Each of a delivery robot's two columns has an aluminium upright inside, 60 mm wide and 25 mm thick, and this part closes the side that faces the food. Depths are from the upright's inner face, heights from the floor, widths from the column's middle. Trays pass 4.5 mm in front. The outer cover's edge lies 5.5 mm behind; its eight screw bosses end 22.5 mm behind, 38 mm to each side, at heights 378, 567, 804 and 942. The upright has M4 threads at 528 and 765. Two tray brackets, 3 mm thick, lie on the upright: each is 112 mm wide from 542 to 558 and 56 mm wide up to 600, and again 237 mm higher. The column is 140 mm wide and runs from 356 to 999. The panel carries no tray load, but is splashed and wiped daily. The left and right columns together make 6,000 a year.

With only 4.5 mm between upright and trays, the face goes 3.5 mm in front of the upright: a 3 mm wall, 0.5 mm of air behind it, and 1 mm left to the trays. It is a shallow channel, 138 mm wide, whose sides run back to within 0.4 mm of the cover.

Two short bosses rest on the upright and take the M4 screws. Eight deep wells run back past the upright's edges to the cover's bosses, so the tapping screws that join the two shells are short and their heads lie far below the face. At 38 mm from the middle, the wells clear the upright by about 2 mm.

The bracket windows follow the brackets' outline with 1 mm of room, so tray loads never reach the plastic. Two shallow grooves run down the face.

Everything is symmetrical about the column's middle. Turned half round, the same piece fits the other column, and one mould makes all 6,000. PC-ABS is tougher than plain ABS for a long, thin part near warm dishes.

The part in FreeCAD (millimetres):

```python
"""Inner panel. x runs outward from the robot's middle, with the upright's inner face at x = 196.5; y = 0 is the column's middle and z = 0 the floor."""

import math
import FreeCAD as App
import Part
from FreeCAD import Vector

SIDES = (1, -1)  # either side of the column's middle
WALL = 3  # all shells
DRAFT = 1
SHUT_OFF = 3  # where a mould's cavity slides onto its core
SEAM = 0.4  # between two shells
COLUMN_LOW, COLUMN_TOP, COLUMN_HALF = 356, 999, 70
COLUMN_SEAM, COLUMN_IN, PANEL_EDGE = 202, 193, 6
COLUMN_SCREW_DY, COLUMN_SCREW_ZS = 38, (378, 567, 804, 942)
PANEL_SCREW_ZS = (528, 765)
PANEL_GROOVE_DY = 46
TRAY_ZS, KEEL = (578, 815), 33  # rims; depth from the rim to the bracket
BRACKET_T = 3
BRACKET_NECK = 56
BRACKET_RISE = 22
BRACKET_BEND, BRACKET_SHOULDER = 112, -20  # under the tray the leg widens, to carry a hand that leans on the tray's end
UPRIGHT_IN = 196.5
UPRIGHT_T = 25
UPRIGHT_OUT = UPRIGHT_IN + UPRIGHT_T


def prism(points, way):
    """The polygon through the points, extruded along way."""
    return Part.Face(Part.makePolygon(points + points[:1])).extrude(way)


def peg(y, z, d, start, end, lean=0):
    """A round peg along x; its side leans in by that angle on the way."""
    foot, way = Vector(start, y, z), Vector(1, 0, 0)
    if not lean:
        return Part.makeCylinder(d / 2, end - start, foot, way)
    tip = d / 2 - (end - start) * math.tan(math.radians(lean))
    return Part.makeCone(d / 2, tip, end - start, foot, way)


BOSS_MEET = UPRIGHT_OUT - 2.5  # where the panel's wells meet the cover's bosses
COLUMN_SCREWS = [(s * COLUMN_SCREW_DY, z) for z in COLUMN_SCREW_ZS for s in SIDES]


def inner_panel_body(t):
    past = 8 if t else -SEAM
    low, top = COLUMN_LOW - past, COLUMN_TOP + past
    start, end = COLUMN_SEAM + (2 if t else -SEAM), COLUMN_IN + t
    wide = COLUMN_HALF - 1 - t
    narrow = wide - (start - end) * math.tan(math.radians(DRAFT))
    body = prism(
        [Vector(end, -narrow, low), Vector(start, -wide, low), Vector(start, wide, low), Vector(end, narrow, low)],
        Vector(0, 0, top - low),
    )
    edges = [e for e in body.Edges if abs(e.CenterOfMass.x - end) < 0.01 and e.BoundBox.ZLength > 1]
    body = body.makeFillet(PANEL_EDGE - t, edges)
    if not t:  # both ends lean, for the mould's shut-off
        tip = end - 1
        run = (start - tip) * math.tan(math.radians(SHUT_OFF))
        y = -COLUMN_HALF
        body = body.common(prism(
            [Vector(tip, y, low + run), Vector(tip, y, top - run), Vector(start, y, top), Vector(start, y, low)],
            Vector(0, 2 * COLUMN_HALF, 0),
        ))
    return body


def panel_hollows():
    """The screw wells and the two grooves of its face."""
    hollows = [peg(y, z, 8.2, COLUMN_IN - 1, BOSS_MEET - WALL, DRAFT) for y, z in COLUMN_SCREWS]
    start, end = COLUMN_IN - 0.1, COLUMN_IN + 0.8
    wide = 2.6 / 2
    narrow = wide - (end - start) * math.tan(math.radians(20))
    for s in SIDES:
        y = s * PANEL_GROOVE_DY
        hollows.append(prism(
            [Vector(start, y - wide, 300), Vector(end, y - narrow, 300), Vector(end, y + narrow, 300), Vector(start, y + wide, 300)],
            Vector(0, 0, 800),
        ))
    return hollows


def bracket_leg(inset=0):
    """A tray bracket's upright leg, as thick as the wall and set in by inset; z = 0 is the tray's rim."""
    wide, narrow = BRACKET_BEND / 2 - inset, BRACKET_NECK / 2 - inset
    foot, shoulder, rise = -KEEL - BRACKET_T + inset, BRACKET_SHOULDER - inset, BRACKET_RISE - inset
    half = [(wide, foot), (wide, shoulder), (narrow, shoulder), (narrow, rise)]
    corners = half + [(-y, z) for y, z in reversed(half)]
    leg = prism([Vector(COLUMN_IN, y, z) for y, z in corners], Vector(WALL, 0, 0))
    for y, z, r in ((wide, shoulder, 3 - inset), (narrow, shoulder, 5 + inset), (narrow, rise, 3 - inset)):
        edges = [
            e for e in leg.Edges
            if e.BoundBox.XLength > 1 and abs(abs(e.CenterOfMass.y) - y) < 0.01 and abs(e.CenterOfMass.z - z) < 0.01
        ]
        leg = leg.makeFillet(r, edges)
    return leg


panel = inner_panel_body(0).cut(inner_panel_body(WALL))

bosses, holes = [], []
for y, z in COLUMN_SCREWS:  # the wells run on to the cover's bosses
    bosses.append(peg(y, z, 12.2, COLUMN_IN + 1, BOSS_MEET, DRAFT))
    holes.append(peg(y, z, 3.9, COLUMN_IN, BOSS_MEET))
for z in PANEL_SCREW_ZS:
    bosses.append(peg(0, z, 14, COLUMN_IN + 1, UPRIGHT_IN))
    holes.append(peg(0, z, 4.5, COLUMN_IN, UPRIGHT_IN))
panel = panel.multiFuse(bosses).removeSplitter()
panel = panel.cut(holes)

# windows for the tray brackets
panel = panel.cut([bracket_leg(-1).translated(Vector(0, 0, z)) for z in TRAY_ZS])
panel = panel.cut(panel_hollows())

result = panel.removeSplitter()
Part.show(result)
```
